- The output of a robot vacuum's side brush drive: it is driven by a small gear and carries the brush hub below.
- Heights run from the motor's face down toward the floor.
- Driving gear: PA6, module 0.5, 12 teeth, 20°, shift +0.35, centres 19.5 mm apart, teeth from 5.7 to 10.7 mm.
- Upper bearing: a 2.8 mm bore, open from 6.1 mm back to 2.8 mm, in a slim boss.
- Lower bearing: an 8.2 mm bore in the PA6 lid, from 11 to 15 mm.
- Brush hub: a 5.15 mm square socket from 15.6 to 20 mm, held by a central 2.2 mm thread-forming screw that reaches 8.2 mm past the socket's floor.
- Load: 0.12 N m when jammed, 0.03 N m running at 120 rpm.
- Wet dust and hair at the lower end.
- Annual need: 200,000.

Gear, shaft and drive square are one acetal moulding, so no joint between them has to carry the torque. Acetal slides well on the nylon gear and lid, and water hardly swells it.

The centres give 66 teeth with a shift of -0.35. A jam puts 0.12 / 0.0165 = 7.3 N on the teeth, or about 9 MPa over the 4 mm face. The wheel is cored to a 2 mm web with three spokes, to cool evenly.

The shaft is 8 mm where it runs in the lid, as the brush pulls sideways there. At the top a 2.6 mm stub is enough, and it fits the slim boss. A low collar, 11 mm across, stops 0.3 mm short of the lid and takes the end thrust.

The 5 mm square sees about 120 / (0.208 x 5³) = 4.6 MPa in torsion, before the screw hole is taken off. That 1.75 mm hole runs 12.7 mm deep, well past the screw's tip, and it also thins the shaft's core for moulding.

The model, in FreeCAD:

```python
"""Brush shaft gear."""

import FreeCAD as App
import Part
from FreeCAD import Vector
from math import acos, cos, degrees, pi, radians, sin, sqrt, tan

DRAFT = 0.6
WALL = 2.0
LEAD_IN = 0.3  # at the mouths of seats and screw holes
SMALL_PILOT = 1.75
FLOOR_TOP = 11
BRUSH_TRAIN = [(0.5, 12, 66), (0.5, 12, 66)]
SHIFT, BACKLASH = 0.35, 0.16  # in modules
LEVELS = [(2.7, 5.7), (6.3, 10.3), (11, 16.5)]
CASE_DEPTH = 11
BRUSH_TOP = FLOOR_TOP + CASE_DEPTH + WALL
BRUSH_SHAFT_D, BRUSH_SQUARE, HUB_Z = 8, 5, (2.2, 4, 8.4)


def polar(r, angle, x=0.0, y=0.0, z=0.0):
    return Vector(x + r * cos(radians(angle)), y + r * sin(radians(angle)), z)


def rounded_square(size, r, z):
    """A square wire with rounded corners, centred on the Z axis."""
    reach = (size / 2 - r) * sqrt(2)
    edges = []
    for a in (0, 90, 180, 270):
        c = polar(reach, a + 45)
        n = polar(reach, a + 135)
        start, middle, stop = [polar(r, a + turn, c.x, c.y, z) for turn in (0, 45, 90)]
        edges.append(Part.Arc(start, middle, stop).toShape())
        edges.append(Part.LineSegment(stop, polar(r, a + 90, n.x, n.y, z)).toShape())
    return Part.Wire(edges)


def spur(module, teeth, shift, z, gap_first=False):
    """Involute teeth of 20 degrees, with a tooth (or a gap) on +x."""
    pitch = module * teeth / 2
    base, tip, root = pitch * cos(radians(20)), pitch + module * (1 + shift), pitch - module * (1.25 - shift)
    involute = lambda r: tan(acos(base / r)) - acos(base / r)
    thick = (pi / 2 + 2 * shift * tan(radians(20)) - BACKLASH / 2) / teeth
    half = lambda r: degrees(thick + involute(pitch) - involute(r))
    middle = (root + tip) / 2
    edges = []
    for k in range(teeth):
        at = 360 * (k + gap_first / 2) / teeth
        flank = lambda r, side: polar(r, at + side * half(r), z=z)
        following = polar(root, at + 360 / teeth - half(root), z=z)
        edges += [
            Part.Arc(flank(root, -1), flank(middle, -1), flank(tip, -1)).toShape(),
            Part.LineSegment(flank(tip, -1), flank(tip, 1)).toShape(),
            Part.Arc(flank(tip, 1), flank(middle, 1), flank(root, 1)).toShape(),
            Part.LineSegment(flank(root, 1), following).toShape(),
        ]
    return Part.Face(Part.Wire(edges))


def drafted_disc(d, start, end, draft=DRAFT):
    """A cone that has diameter d at start and narrows toward end."""
    height = abs(end - start)
    return Part.makeCone(d / 2, d / 2 - height * tan(radians(draft)), height, Vector(0, 0, start), Vector(0, 0, end - start))


def gear_wheel(module, teeth, level, hub):
    """A wheel on one level of a case, cored to a web with three spokes."""
    low, high = LEVELS[level]
    wheel = spur(module, teeth, -SHIFT, low, True).extrude(Vector(0, 0, high - low))
    rim = module * (teeth / 2 - 1.6) - 1.8
    depth = high - WALL - low
    inset = depth * tan(radians(2))
    ring = Part.makeCone(rim, rim - inset, depth, Vector(0, 0, low)).cut(
        Part.makeCone(hub / 2, hub / 2 + inset, depth, Vector(0, 0, low))
    )
    pockets = []
    for a in (0, 120, 240):
        apex = Vector(0, 0, low)
        sector = Part.Face(Part.makePolygon([apex, polar(3 * rim, a + 5, z=low), polar(3 * rim, a + 115, z=low), apex]))
        # leaning along the bisector drafts both spoke sides equally
        lean = polar(inset / sin(radians(55)), a + 60, z=depth)
        pockets.append(ring.common(sector.extrude(lean)))
    return wheel.cut(pockets)


module, _, teeth = BRUSH_TRAIN[1]
low, high = LEVELS[1]
shoulder, end = BRUSH_TOP - HUB_Z[2], BRUSH_TOP - HUB_Z[1]

square_end = BRUSH_SQUARE - 2 * (end - shoulder) * tan(radians(DRAFT))
corner_end = 0.5 - (end - shoulder) * tan(radians(DRAFT))
square = Part.makeLoft(
    [rounded_square(BRUSH_SQUARE, 0.5, shoulder), rounded_square(square_end, corner_end, end)], True, True
)

gear = gear_wheel(module, teeth, 1, 8).multiFuse([
    Part.makeCylinder(2.6 / 2, 3, Vector(0, 0, low - 3)),
    Part.makeCylinder((BRUSH_SHAFT_D + 3) / 2, CASE_DEPTH - 0.3 - high, Vector(0, 0, high)),
    drafted_disc(BRUSH_SHAFT_D, high, shoulder),
    square,
])

# Cored hole for a thread-forming screw
gear = gear.cut(drafted_disc(SMALL_PILOT, end, low + 1))
gear = gear.cut(drafted_disc(SMALL_PILOT + 2 * LEAD_IN, end, end - (LEAD_IN + 0.1), 45))

result = gear.removeSplitter()
Part.show(result)
```
